Two lead-acid batteries stand side by side on the floor of a mower's rear box. They must not lift or slide sideways on 25 degree slopes.

Datum: the floor, midway between the batteries.
- Each battery: 181 mm across the machine, 77 mm fore and aft, 167 mm high, 5.8 kg. Together they span 362 mm.
- A foam strip, 25 mm wide and 8 mm thick, lies on top and should be squeezed to 5.5 mm.
- M6 threads in the floor: 198 mm to each side, 15 mm ahead of the batteries' middle.
- Terminals and their fuse holder begin 10 mm behind the batteries' middle. Rubber boots cover three of the terminals. The plastic holder sits on the fourth, whose bolt lies open at the foot of a 16 mm wide well. A short circuit there must be guarded against.
- The left motor's lead crosses above the left end of the batteries, with its underside 191 mm above the floor.
- Some acid mist and damp. 500 a year.

One strap over both batteries needs only two bolts, and those are within reach from above. It is a 25 mm wide strip of 2 mm S235, as wide as the foam, folded into a hat.

The inside height is 167 + 5.5 = 172.5 mm, so when the feet are bolted to the floor the foam is squeezed by the right amount, as long as the top stays straight. Soft closed-cell foam pushes back with about 20 kPa at this squeeze, or 0.5 N per mm of strap, and a flat 25 x 2 mm top would bow up 6.5 mm under that over its 363 mm, even with rigid corners. The foam would then be squeezed near the legs and hardly at all in the middle. So a 12 x 4 mm flat of the same steel, 340 mm long, is welded on edge along the top; the bow is then about 0.3 mm, and no one has to judge the tightness. The welds are short stitches on alternate sides, so that their heat doesn't bend the top. Powder doesn't reach into the seam between them, which is closed with sealant after coating. The flat's upper edge is 172.5 + 2 + 12 = 186.5 mm above the floor, 4.5 mm under the motor's lead; a much higher one would chafe it. The inside width is 363 mm, which leaves 0.5 mm at each end: the legs stop the batteries from sliding, yet the strap still drops over them. The feet reach out 28.5 mm from the legs' inner faces and have 7.5 mm holes to take up tolerances.

Its rear edge stays 12.5 mm ahead of the fuse holder. Powder coating covers the steel all over, except in the sealed seam under the flat, and resists the acid mist, but it chips at the edges and can't be relied on as insulation. The boots and the fuse holder are what guards against a short circuit. The strap is long enough to bridge the terminals, though, and it first goes in before the boots and the holder are fitted. So a rubber mat must lie over all four terminals whenever it is lowered in or lifted out, later too, as the holder's bolt is open from above.

CAD program (build123d, mm):

```python
"""Battery strap. x points to the rear, y across the machine; the origin is on the floor midway between the two bolts, 15 mm ahead of the datum."""

from build123d import *

PANEL_T = 2
BATTERY = (77, 181, 167)
PAD_SQUEEZED = 5.5
STRAP_H = BATTERY[2] + PAD_SQUEEZED
RIB_L, RIB_T, RIB_H = 340, 4, 12  # a flat on edge, stitch welded along the top; it stays under the motor's lead


def folded(line, t, r=None):
    """The section of a sheet folded along line, with the metal on its left and an inside radius of r, or else t."""
    r = r or t
    points = [Vector(p) for p in line]
    normals = [(b - a).normalized().rotate(Axis.Z, 90) for a, b in zip(points, points[1:])]
    pairs = list(zip([normals[0], *normals], [*normals, normals[-1]]))
    backs = [p + (a + b) * (t / (1 + a.dot(b))) for p, (a, b) in zip(points, pairs)]
    with BuildSketch() as section:
        Polygon(*points, *backs[::-1], align=None)
        for face, back, (a, b) in list(zip(points, backs, pairs))[1:-1]:
            outside, inside = (face, back) if a.cross(b).Z > 0 else (back, face)
            fillet(section.vertices().sort_by_distance(inside)[0], r)
            fillet(section.vertices().sort_by_distance(outside)[0], r + t)
    return section.sketch


half, end = BATTERY[1] + 0.5, BATTERY[1] + 29
with BuildPart() as strap:
    extrude(Plane.YZ * folded([(-end, 0), (-half, 0), (-half, STRAP_H), (half, STRAP_H), (half, 0), (end, 0)], PANEL_T), 12.5, both=True)
    with Locations((0, -BATTERY[1] - 17), (0, BATTERY[1] + 17)):
        Hole(7.5 / 2)
    with Locations((0, 0, STRAP_H + PANEL_T)):
        Box(RIB_T, RIB_L, RIB_H, align=(Align.CENTER, Align.CENTER, Align.MIN))  # keeps the top straight against the foam

result = strap.part
```
